The mast is the upright track of a wall printer. A 4 kg print head runs up and down it at 600 mm/s while the mast itself steps sideways. Heights are from the floor.

- It passes over machine feet that are 115 mm high, and must stay below 2,700 mm.
- Two carriages hold it from behind, by M5 threads on its rear centreline at 271, 315, 1,021 and 1,065 mm.
- A 15 mm linear guide, from 185 to 2,525 mm, lies on its right face, 15 mm ahead of the mast's centre, with M4 screws every 60 mm.
- A belt drive fixes behind at 165 mm. The belt's idler plate fixes on the right face up to 2,640 mm, and must slide for tensioning.
- Case, stops and cable stays fix to the sides and rear with M5 at heights set during assembly.
- The belt squeezes the mast with 320 N, along a line 34 mm to the right of the mast's centre and 51 mm behind it.
- 200 a year.

Many neighbours fix at heights that are set on assembly, and one has to slide. That calls for continuous slots, so the mast is a 6063-T6 extrusion, 30 x 50 mm.

Each wide face has two slots, 15 mm from the centre. The front right one takes the guide's nut strip. The narrow faces have one slot each, and the rear one holds the belt drive and the cable stays. The 50 mm depth runs toward the wall.

The mast runs from 130 to 2,640 mm, a length of 2,510 mm, which leaves 15 mm over the feet.

Only the four carriage screws need holes. Each is 9 mm wide from the front as far as the central hollow, then 5.5 mm. The screw heads bear on the hollow's rear wall, 34.5 mm in, so tightening them does not crush the section.

The part above the upper carriage stands free for over 1.5 m. Its sway after a step has to be tested.

The belt pulls off centre, so it also bends this free part. Without the guide's help, the top leans about 3.7 mm to the right and 1.6 mm back. The lean is steady and every band repeats it, but upright lines bow with it, so it has to be measured with the belt tight.

The model, in CadQuery:

```python
"""Mast. z = 0 is its lower end, 130 mm above the floor, and its front, toward the wall, is at -y."""

import cadquery as cq

CLEARANCE = {3: 3.4, 4: 4.5, 5: 5.5}
SLOT_MOUTH, SLOT_LIP, SLOT_ROOM, SLOT_FLOOR, SLOT_DEPTH = 6.2, 1.8, 11, 9, 7
EDGE_SLOT_DEPTH = 6  # in the narrow faces
SLOT_EDGE = 10  # slots and cores from the narrow faces
CORE_D = 4.2  # tapping size of M5
PROFILE_T = 30
MAST_D = 50
RAIL_TOPS = (350, 1100)
CHEEK_Z = (-84, -40)
CHEEK_T = 10
MAST_FOOT = 130
MAST_TOP = 2640


def slot_section(depth=SLOT_DEPTH):
    side = [(SLOT_FLOOR / 2, -depth), (SLOT_ROOM / 2, -5), (SLOT_ROOM / 2, -SLOT_LIP), (SLOT_MOUTH / 2, -SLOT_LIP), (SLOT_MOUTH / 2, 0)]
    return side + [(-u, v) for u, v in reversed(side)] + side[:1]


def place(x, y, turn):
    return cq.Location((x, y, 0), (0, 0, 1), turn)


def profile_section(width):
    """Two slots in each wide face, one in each narrow face, two cores and a hollow between them."""
    core, face = width / 2 - SLOT_EDGE, PROFILE_T / 2
    corner = [(core - 5.5, 6), (core - 7, 9.4), (core - 7, face - SLOT_LIP)]
    half = corner + [(-u, v) for u, v in reversed(corner)]
    hollow = half + [(-u, -v) for u, v in half] + half[:1]
    return (
        cq.Sketch()
        .rect(width, PROFILE_T)
        .vertices()
        .fillet(1.5)
        .reset()
        .polygon(hollow, mode="s")
        .push([place(-core, face, 0), place(core, face, 0), place(-core, -face, 180), place(core, -face, 180)])
        .polygon(slot_section(), mode="s")
        .reset()
        .push([place(-width / 2, 0, 90), place(width / 2, 0, -90)])
        .polygon(slot_section(EDGE_SLOT_DEPTH), mode="s")
        .reset()
        .push([(-core, 0), (core, 0)])
        .circle(CORE_D / 2, mode="s")
        .reset()
    )


MAST_SCREW_Z = [top + z + CHEEK_T / 2 for top in RAIL_TOPS for z in CHEEK_Z]


def mast_bores():
    """The screws' heads pass through the front core and bear on the rear one, so that they do not squeeze the hollow."""
    mouths = cq.Workplane("XZ", origin=(0, -MAST_D / 2, 0)).pushPoints([(0, z - MAST_FOOT) for z in MAST_SCREW_Z])
    shanks = mouths.circle(CLEARANCE[5] / 2).extrude(-MAST_D)
    heads = mouths.circle(SLOT_FLOOR / 2).extrude(-MAST_D / 2, combine=False)
    return shanks, heads


mast = (
    cq.Workplane(cq.Plane(origin=(0, 0, 0), xDir=(0, 1, 0), normal=(0, 0, 1)))
    .placeSketch(profile_section(MAST_D))
    .extrude(MAST_TOP - MAST_FOOT)
)
for bores in mast_bores():
    mast = mast.cut(bores)

result = mast
```
